This piece is the back of a small camera quadcopter and closes the hull over its electronics. x runs across from the middle, y aft, z up from the ground, in mm.
- It meets the main body at z 54. Screws of 2 x 6 come from below at (±24.5, -35) and (±13.8, 66.3). Their heads sit 1.4 under the seam, below rings of 4.4 bore that stand 1.2 above it.
- The body's flanks have inner faces at x ±24.0 (y 38.5) and ±22.4 (y 57.5). Lips on the body, 1.2 high, stand 0.2 inside the shell's rim from y 8 to 27.
- A nose band continues the skin in front. Its rear edge curves from y -57 in the middle to -47.6 at x ±28, and the shell begins 0.1 behind it.
- A flush cover fills x ±13, y -3 to 30 and rests at z 63.2. Its hooks, 6 wide at x ±11.2, y 13.5, catch at z 59.8. A laser head's plug passes between them through a window of 12 x 5.
- It carries a 29 x 21 receiver (9 g, its board's top at z 60 with an aerial 4 higher, holes at (±12, -26)) and a 10 x 10 compass at (0, 73), z 55.4.
- Rotor tips pass 64.4 from (±99, -60).
- Landings reach 11 g.
- 60,000 a year.

The shell is a large, lightly loaded skin: the receiver pulls with only 0.009 x 11 x 9.81 = 1 N in a landing. Injection-moulded ABS with 1.5 mm walls suits that and the volume. A single sloping ceiling near the tail would leave the roof up to 3.2 mm thick between the round pads, and up to 3.8 mm under the inner edges of the pads' dishes, which would cool slowly and leave sink marks on the back. The shell is therefore hollowed from below there and under the pads, to leave 1.5 mm under the skin, the grooves, the dishes and the tail's step. The two tail bosses and the compass's frame reach up to this roof.

All screws come from below, so the back has no holes for them. Four bosses of 4.2 mm reach down to the seam and enter the 4.4 mm rings, which centre the shell. Their 1.6 mm pilots are 5.4 deep, and the screws reach 4.6 into them. Between the screws, thin ribs at y 38 and 57 end in tabs that hang 2 mm inside the flanks and stop the long edges from stepping outward; the body's lips stop them from stepping inward.

The cover's recess has a floor at z 63.2. Collars round the two hook slots extend down from it to z 59.8 and give the hooks an edge to catch on. A window between them passes the plug. The compass sits in a thin frame and rests against a cross of ribs. Frame and ribs are 1.05 mm thick at the roof, 70% of its 1.5 mm; a frame with a ledge all round would be 2 mm thick there and leave sink marks of its own. The receiver hangs on two bosses.

The part in CadQuery (millimetres):

```python
"""Upper shell."""

import math
import cadquery as cq

WALL = 1.5
DRAFT = 1
PLAY = 0.1
BODY_PILOT = 1.6
BODY_BOSS = 4.2
SMALL_PILOT = 1.1
SMALL_BOSS = 3.3
SEAM = 54
FRONT_SEAM = 40.2
REAR_SEAM = 23.3
TAIL_Y = 84
CHIN_END = -22
SPINE = [(-66, 59.8, 13, 58.9, 22), (-55, 63.8, 15, 62.9, 24), (-44, 66, 17, 64.5, 26.5), (-30, 66.8, 18.6, 65.2, 29.5),
         (-15, 67, 19.3, 65.4, 31.5), (0, 66.9, 19.4, 65.2, 31.1), (15, 66.5, 19.4, 64.7, 28.8), (30, 65.8, 19.1, 64, 26.9),
         (45, 64.6, 18.4, 63, 25.4), (60, 62.9, 17.3, 61.6, 24.1), (74, 60.7, 16.4, 59.7, 23.1), (88, 57.9, 15.4, 57.2, 22.2)]
SNOUT = [(-66, 23.5, 59.9, 30.2, 50.6, 16, 51), (-56, 25.3, 63.1, 31.2, 49.6, 17, 48.8), (-45, 27.2, 64.4, 32, 49.3, 18, 45.3),
         (-33, 28.6, 64.8, 32.6, 49.6, 19, 41.5), (-19, 29.1, 64.8, 32.9, 50, 20, 39.5), (10, 28.6, 63.6, 32.4, 50, 20, 39)]
SHOULDER_END, SHOULDER_R = [(36, -1.5), (15, 9.5)], 4  # where the shoulders run out, at the seam
BAND_SEAM = [(0, -57), (10, -56.7), (17.5, -55), (23, -51.8), (28, -47.6), (36, -41.5)]
SCOOP_X, SCOOP_Y, SCOOP_Z = 14, -46.6, 62.7
HATCH_X, HATCH_Y, HATCH_R, HATCH_FLOOR = 13, (-3, 30), 3, 63.2
HOOK_X = 11.2
HOOK_W = 6
HOOK_T = 1.25
HOOK_Z = 59.8
PAD_X, PAD_Y, PAD_Z, PAD_D, PAD_TILT = 14.9, 66.3, 62.7, 12.4, 7
LOBE_X, LOBE_Y, LOBE_R = 17.9, 80.5, 5.9
GILL_Y, GILL_L = (35.5, 46), 8
FLANK_Y = (CHIN_END, 28, 31, 45, 62, TAIL_Y)
FLANK = [(REAR_SEAM, 21.7, 21.4, 21.2, 20.6, 19.6), (FRONT_SEAM, 22.6, 22.9, 22.6, 21.9, 20.7), (SEAM, 23.3, 26.2, 24.9, 23.5, 21.9)]
NOSE_SCREW = (24.5, -35)
TAIL_SCREW = (13.8, PAD_Y)
TAB_Y = (38, 57)
TAB_DROP = 2
GPS_AT, GPS_HOLES = (0, -26, 59.2), [(12, 0), (-12, 0)]
COMPASS_AT, COMPASS_W, MODULE_T = (0, 73, 55.4), 10, 0.8

FLAT = cq.Plane.named("XY")
ALONG_X = cq.Plane.named("YZ")  # outlines in y and z, heights are x
ALONG_Y = cq.Plane.named("XZ")  # outlines in x and z, heights are -y


def lean(height, angle=DRAFT):
    return abs(height) * math.tan(math.radians(angle))


def rect(x0, x1, y0, y1):
    return [(x0, y0), (x1, y0), (x1, y1), (x0, y1)]


def centred(w, h, x=0, y=0):
    return rect(x - w / 2, x + w / 2, y - h / 2, y + h / 2)


def symmetric(half):
    return [*half, *((-x, y) for x, y in reversed(half) if x)]


def inset(points, d):
    """The polygon with each side moved inward by d."""
    ring = [cq.Vector(*p) for p in points]
    way = math.copysign(1, sum(a.cross(b).z for a, b in zip(ring, ring[1:] + ring[:1])))
    out = []
    for before, p, after in zip(ring[-1:] + ring[:-1], ring, ring[1:] + ring[:1]):
        m, n = (cq.Vector(0, 0, way).cross(e).normalized() for e in (p - before, after - p))
        out.append((p + (m + n) * (d / (1 + m.dot(n)))).toTuple()[:2])
    return out


def outline(points, z=0, r=0):
    wire = cq.Wire.makePolygon([cq.Vector(x, y, z) for x, y in points], close=True)
    return wire.fillet2D(r, wire.Vertices()) if r > 0 else wire


def block(points, z0, z1, draft=DRAFT, r=0, on=FLAT):
    """A prism that has this outline at z0 and narrows toward z1 by the draft."""
    if not draft:
        return cq.Workplane(on).workplane(offset=z0).polyline(points).close().extrude(z1 - z0)
    step = lean(z1 - z0, draft)
    solid = cq.Solid.makeLoft([outline(points, z0, r), outline(inset(points, step), z1, r and max(r - step, 0.2))], True)
    return cq.Workplane(obj=solid.moved(cq.Location(on)))


def peg(at, d, z0, z1, draft=DRAFT, on=FLAT):
    """A round that has this diameter at z0 and narrows toward z1 by the draft."""
    height = z1 - z0
    if draft:
        solid = cq.Solid.makeCone(d / 2, d / 2 - lean(height, draft), height)
    else:
        solid = cq.Solid.makeCylinder(d / 2, height)
    return cq.Workplane(obj=solid.moved(cq.Location(on) * cq.Location(cq.Vector(*at, z0))))


def both(*bodies):
    return cq.Workplane().newObject([s for body in bodies for s in (body.val(), body.val().mirror("YZ"))])


def across(points, half=60):
    """A side view in y and z, carried through the whole width."""
    return block(points, -half, half, 0, on=ALONG_X)


def slab(z0, z1):
    return block(centred(300, 300), z0, z1, 0)


def between(rows, y):
    """A row of sizes at y, straight between the given rows."""
    a, b = next((a, b) for a, b in zip(rows, rows[1:]) if y <= b[0])
    return [u + (v - u) * (y - a[0]) / (b[0] - a[0]) for u, v in zip(a, b)]


def section(y, points, arcs):
    """A closed section at y; the points that arcs numbers are the middles of arcs."""
    ring = [cq.Vector(x, y, z) for x, z in points]
    ends = [k for k in range(len(ring)) if k not in arcs]
    edges = []
    for a, b in zip(ends, ends[1:] + ends[:1]):
        middle = (a + 1) % len(ring)
        if middle in arcs:
            edges.append(cq.Edge.makeThreePointArc(ring[a], ring[middle], ring[b]))
        else:
            edges.append(cq.Edge.makeLine(ring[a], ring[b]))
    return cq.Wire.assembleEdges(edges)


def spine(wall=0):
    return cq.Workplane(obj=cq.Solid.makeLoft([
        section(y, inset(symmetric([(0, top), (x, z), (seam - 0.2, SEAM + 1.2), (seam + 0.8, SEAM - 4.8)]), wall), [0])
        for y, top, x, z, seam in SPINE]))


def snout(wall=0):
    return cq.Workplane(obj=cq.Solid.makeLoft([
        section(y, inset(symmetric([(0, z - 1.1), (x, z), (wide - 1.1, 2 * SEAM - cheek), (wide, SEAM), (wide - 1.1, cheek), (chin_x, chin_z)]), wall), [0, 3, 8])
        for y, x, z, wide, cheek, chin_x, chin_z in SNOUT]))


def behind_band(gap=0):
    """All that lies behind the nose band's seam."""
    line = [(x, y + gap) for x, y in symmetric(BAND_SEAM[::-1])]
    side_y = line[0][1]
    return (
        cq.Workplane("XY")
        .spline(line)
        .lineTo(-60, side_y)
        .lineTo(-60, 120)
        .lineTo(60, 120)
        .lineTo(60, side_y)
        .close()
        .extrude(90)
    )


def shoulders(wall=0):
    (x, y), inner = SHOULDER_END
    body = snout(wall).intersect(block(inset(symmetric([(x + 12, -90), (x + 12, y - 6), inner]), wall * 1.6), SEAM - 1, 67, 35))
    if wall:
        return body

    def runs_out(edge):
        p = edge.positionAt(0.5)
        return p.y > -8 and abs(p.x) > 16 and p.z > SEAM

    return body.edges().filter(runs_out).fillet(SHOULDER_R)


def back_skin():
    """Spine and shoulders, blended where the shoulders run out."""
    skin = spine().intersect(tail_end()).union(shoulders(), clean=False)
    flanks = spine().val().Shells()[0]

    def on_flank(edge):
        p = edge.positionAt(0.5)
        return (abs(p.x) > 19 and -6 < p.y < 3 and p.z > SEAM + 1.3
                and flanks.distance(cq.Vertex.makeVertex(p.x, p.y, p.z)) < 0.01)

    return skin.edges().filter(on_flank).fillet(SHOULDER_R)


def lobe(wall):
    """A rounded corner of the tail: a cone along y that ends in a ball."""
    r = LOBE_R - wall
    return (
        cq.Workplane("YZ", origin=(LOBE_X, LOBE_Y, SEAM))
        .moveTo(-12, 0)
        .lineTo(-12, -(r - 1.6))
        .lineTo(0, -r)
        .threePointArc((r / 2 ** 0.5, -r / 2 ** 0.5), (r, 0))
        .close()
        .revolve(360, (0, 0), (1, 0))
    )


PAD_PLANE = cq.Plane((PAD_X, PAD_Y, PAD_Z), (1, 0, 0), (0, 0, 1)).rotated((-3, PAD_TILT, 0))
SCOOP = symmetric([(SCOOP_X - 1.2, -62), (SCOOP_X, SCOOP_Y)])
HATCH = rect(-HATCH_X, HATCH_X, *HATCH_Y)
HOOK_Y = sum(HATCH_Y) / 2
HOOK_SLOT = rect(HOOK_X - HOOK_T - 0.9, HOOK_X + PLAY, HOOK_Y - HOOK_W / 2 - 0.3, HOOK_Y + HOOK_W / 2 + 0.3)
SOCKET_WINDOW = centred(12, 5, 0, HOOK_Y)  # the laser head's plug goes through it
GROOVE = [(57.5, 61.5), (74, 60.3), (74, 66), (57.3, 66)]
TAIL_STEP = [(73, 60.9), (TAIL_Y + 2, 57.2), (TAIL_Y + 2, 66), (73, 66)]


def tail_end(wall=0):
    return across([(-80, 40), (TAIL_Y - wall, 40), (TAIL_Y - wall, SEAM + 1), (TAIL_Y - wall - 4, SEAM + 12), (-80, SEAM + 20)])


def gill(y):
    ends = []
    for at in (y, y + GILL_L):
        _, _, x, z, seam = between(SPINE, at)
        low_x, low_z = x + (seam - 0.2 - x) * 0.78, z + (SEAM + 1.2 - z) * 0.78
        points = [(x + 0.1, z - 0.7), (low_x - 0.8, low_z), (low_x + 3, low_z), (low_x + 3, z + 2), (x - 0.6, z + 2)]
        ends.append(cq.Wire.makePolygon([cq.Vector(px, at, pz) for px, pz in points], close=True))
    return cq.Workplane(obj=cq.Solid.makeLoft(ends, True))


room = (
    spine(WALL).intersect(tail_end(WALL))
    .union(shoulders(WALL))
    .union(both(lobe(WALL)))
    .cut(block(inset(SCOOP, -WALL), SCOOP_Z - WALL, 70, -20, 2.5))
    .cut(block(inset(HATCH, -WALL), HATCH_FLOOR - WALL, 70, -3, HATCH_R + WALL))
    # Near the tail the ceiling follows the grooves, the step and the pads' dishes, so that no thick roof sinks
    .cut(both(block(inset(GROOVE, -WALL), 7.2 - WALL, 10.6 + WALL, 0, on=ALONG_X)))
    .cut(block(inset(TAIL_STEP, -WALL), -10.2 - WALL, 10.2 + WALL, 0, on=ALONG_X))
    .union(both(peg((PAD_X, PAD_Y), PAD_D + 3.6 - 2 * WALL, SEAM - 1, PAD_Z, 10.5)
                .cut(block(centred(30, 30), -0.9 - WALL, 9, 0, on=PAD_PLANE))))
)

shell = (
    back_skin()
    .union(both(lobe(0), peg((PAD_X, PAD_Y), PAD_D + 3.6, SEAM - 1, PAD_Z + 2, 10.5)
                .cut(block(centred(30, 30), 0, 9, 0, on=PAD_PLANE))))
    .intersect(behind_band(PLAY).intersect(slab(SEAM, 80)))
    # Recesses: nose scoop, hatch, gills, the round pads' dishes and the tongue between them
    .cut(block(SCOOP, SCOOP_Z, 70, -25, 1.5))
    .cut(block(HATCH, HATCH_FLOOR, 70, -DRAFT, HATCH_R))
    .cut(both(*(gill(y) for y in GILL_Y), peg((0, 0), PAD_D - 2.4, -0.9, 2, -10, PAD_PLANE)))
    .cut(both(block(GROOVE, 7.2, 10.6, 0, on=ALONG_X)
              .cut(peg((PAD_X, PAD_Y), PAD_D + 3.8, SEAM - 1, PAD_Z + 2, 10.5))))
    .cut(block(TAIL_STEP, -10.2, 10.2, 0, on=ALONG_X))
    .cut(room)
    # Collars for the hatch's hooks, and the window to the laser head's socket
    .union(both(block(inset(HOOK_SLOT, -1.1), HOOK_Z, HATCH_FLOOR - 0.5, -DRAFT)))
    .cut(both(block(HOOK_SLOT, HOOK_Z, HATCH_FLOOR + 1, -DRAFT)))
    .cut(block(SOCKET_WINDOW, HATCH_FLOOR - 2, HATCH_FLOOR + 1, -3, 1))
)

# Bosses for the body screws and the satellite receiver, tabs and the compass's seat
for at, top in ((NOSE_SCREW, 63.6), (TAIL_SCREW, PAD_Z - 1.5)):
    shell = shell.union(both(peg(at, BODY_BOSS, SEAM, top, -DRAFT)))
    shell = shell.cut(both(peg(at, BODY_PILOT, SEAM, SEAM + 5.4, 0)))

for y in TAB_Y:  # ribs whose tabs reach down inside the main body's flanks
    x = between(list(zip(FLANK_Y[1:], FLANK[-1][1:])), y + 0.5)[1] - WALL - 2 * PLAY
    seam = between(SPINE, y)[4]
    tab = [(x - 1.8, SEAM + 5), (x - 1.7, SEAM - TAB_DROP), (x - 0.8, SEAM - TAB_DROP), (x, SEAM), (seam - 1, SEAM), (seam - 1, SEAM + 5)]
    shell = shell.union(both(block(tab, -y - 0.5, -y + 0.5, 0, on=ALONG_Y).intersect(spine(WALL / 2))))

x, y, z = COMPASS_AT  # a thin frame for the compass, and a cross of ribs that it rests against
frame = block(centred(COMPASS_W + 2.2, COMPASS_W + 2.2, x, y), z, z + 6, -0.6).cut(
    block(centred(COMPASS_W + 0.3, COMPASS_W + 0.3, x, y), z, z + 6, 0.6))
for size in ((COMPASS_W + 1, 0.95), (0.95, COMPASS_W + 1)):
    frame = frame.union(block(centred(*size, x, y), z + MODULE_T, z + 6, -0.6))
shell = shell.union(frame.intersect(spine(WALL / 2)))

for x, y in GPS_HOLES:
    at = (x, GPS_AT[1] + y)
    shell = shell.union(peg(at, SMALL_BOSS, GPS_AT[2] + MODULE_T, 65.3, -DRAFT))
    shell = shell.cut(peg(at, SMALL_PILOT, GPS_AT[2], GPS_AT[2] + 4.7, 0))

result = shell
```
